- Carries a front wheel of a small toy car and turns ±25° about an upright kingpin.
- Datum: where kingpin and wheel axis cross; x outward, y rearward, z up.
- Below: a fixed strip, top face at z = -4.2, 3 thick, 11 wide, reaching out to x = 10, with a 4.0 mm hole on the kingpin axis.
- Above: the steering arm, underside at z = 4.2, 3 thick, with 3.8 mm sockets at y = ±6. It must be tight on the knuckle and brings its own upper pivot.
- The wheel's journal turns in the knuckle. It grows from 5.50 mm at x = -3.2 to 5.77 at x = 12.2, with a 7.4 mm shoulder at each end.
- Loads: 2 N at the wheel, x = 27.5; 0.67 N m from the arm if the wheel is blocked.
- Dusty floors, no oil; 100,000 a year.

The wheel hangs well outside the kingpin, so the bearing's length matters most. I use all the room between the journal's shoulders, 15 mm. With 0.2 mm of play a 64 mm wheel can then lean about 0.4 mm at its rim; a bore only as long as a 6 mm block would let it lean 1.1.

The body is a five-hole block on edge, in ABS, 8.4 high to fill the gap between strip and arm. Its middle is drawn out to x = 12 as a round boss. The strip runs on beneath it, so the boss stays under 8.2 mm across and clears it by 0.1.

The bore widens outward from 5.7 to 5.96. That is the journal's own taper, so the play stays even, and one core pin forms it.

Two upper pegs at y = ±6 drive the knuckle: 0.67 N m / 12 mm = 56 N each, or 5 MPa in shear on a solid 3.82 peg. The middle lower peg turns in the strip's 4.0 hole.

The part in FreeCAD (millimetres):

```python
"""Knuckle. A beam of five holes, whose middle one is drawn out along +Z to a long bearing for the wheel's journal.

The origin is the brief's, but here +Z points outward, +Y down, and X lies fore and aft.
"""

import math
import FreeCAD as App
import Part
from FreeCAD import Vector

PITCH, THICK, MARGIN = 6, 6, 4.2  # grid, thickness, from the outer holes to the edge
SOCKET, RING = 3.8, 5.6
LARGE_RING = 7.8
RIM_WALL, RECESS = 1, 1
PEG, PEG_LENGTH, LEAD_IN = 3.82, 3, 0.4  # 0.02 tight, some 20 N a peg; as in all such kits, the moulds are lapped until pegs and sockets hold 0.01
PEG_LAND, PEG_TIP = 2.2, 3.2  # a peg grips over its land, and tapers to its tip
SCALLOP_R, SCALLOP_DEPTH, SCALLOP_BACK = 2.6, 0.6, 3.6
DRAFT = 1
KNUCKLE_BOSS, KNUCKLE_REACH = 8, 12  # the front wheel's bearing, and its outer end from the kingpin
SLEEVE_BORE = 5.7


def slope(degrees):
    return math.tan(math.radians(degrees))


def row(count):
    """The places of so many holes on the grid, about their middle."""
    return [(k - (count - 1) / 2) * PITCH for k in range(count)]


def edge_peg(at, out):
    """A solid peg that stands on the edge at that point, along the direction out."""
    land = Part.makeCylinder(PEG / 2, LEAD_IN + PEG_LAND, at - out * LEAD_IN, out)
    tip = Part.makeCone(PEG / 2, PEG_TIP / 2, PEG_LENGTH - PEG_LAND, at + out * PEG_LAND, out)
    return land.fuse(tip)


def tapered(d, start, end, draft=DRAFT / 2):
    """A round boss or core pin of diameter d at height end, growing toward height start."""
    radii = (d / 2 + abs(end - start) * slope(draft), d / 2)
    if start > end:
        radii = radii[::-1]
    return Part.makeCone(radii[0], radii[1], abs(end - start), Vector(0, 0, min(start, end)))


xs = row(5)
length, width = 2 * (xs[-1] + MARGIN), 2 * MARGIN

# Pegs stand at the odd holes of the +Y edge and at the even ones opposite, so that neighbours interleave.
pegs = [edge_peg(Vector(x, width / 2, 0), Vector(0, 1, 0)) for x in xs[::2]]
pegs += [edge_peg(Vector(x, -width / 2, 0), Vector(0, -1, 0)) for x in xs[1::2]]
pegs += [edge_peg(Vector(way * length / 2, 0, 0), Vector(way, 0, 0)) for way in (1, -1)]

# Scallops lie between them, but not beside the bearing.
scallops = [(x, 1) for x in xs[1::2]] + [(x, -1) for x in (xs[0], xs[-1])]

# A recessed web, whose rim is thicker behind the scallops
backs = [
    Part.makeBox(
        SCALLOP_BACK, MARGIN + RIM_WALL, 2 * THICK,
        Vector(x - SCALLOP_BACK / 2, way * width / 2 - (MARGIN + RIM_WALL) / 2, -THICK),
    )
    for x, way in scallops
]
recesses = [
    Part.makeBox(
        length - 2 * RIM_WALL, width - 2 * RIM_WALL, RECESS,
        Vector(-length / 2 + RIM_WALL, -width / 2 + RIM_WALL, z),
    ).cut(backs)
    for z in (THICK / 2 - RECESS, -THICK / 2)
]

part = Part.makeBox(length, width, THICK, Vector(-length / 2, -width / 2, -THICK / 2))
part = part.multiFuse(pegs).removeSplitter()
part = part.cut(recesses)

# Ringed sockets, and the bearing's root in the middle
sockets = [x for x in xs if x != 0]
rings = [Part.makeCylinder(RING / 2, THICK, Vector(x, 0, -THICK / 2)) for x in sockets]
rings.append(Part.makeCylinder(LARGE_RING / 2, THICK, Vector(0, 0, -THICK / 2)))
part = part.multiFuse(rings).removeSplitter()

cuts = [Part.makeCylinder(SOCKET / 2, 2 * THICK, Vector(x, 0, -THICK)) for x in sockets]
cuts += [
    Part.makeCylinder(
        SCALLOP_R, 2 * THICK,
        Vector(x, way * (width / 2 + SCALLOP_R - SCALLOP_DEPTH), -THICK),
    )
    for x, way in scallops
]
part = part.cut(cuts)

part = part.fuse(tapered(KNUCKLE_BOSS, THICK / 2 - RECESS, KNUCKLE_REACH)).removeSplitter()
part = part.cut(tapered(SLEEVE_BORE, KNUCKLE_REACH, -THICK / 2))

result = part.removeSplitter()
Part.show(result)
```
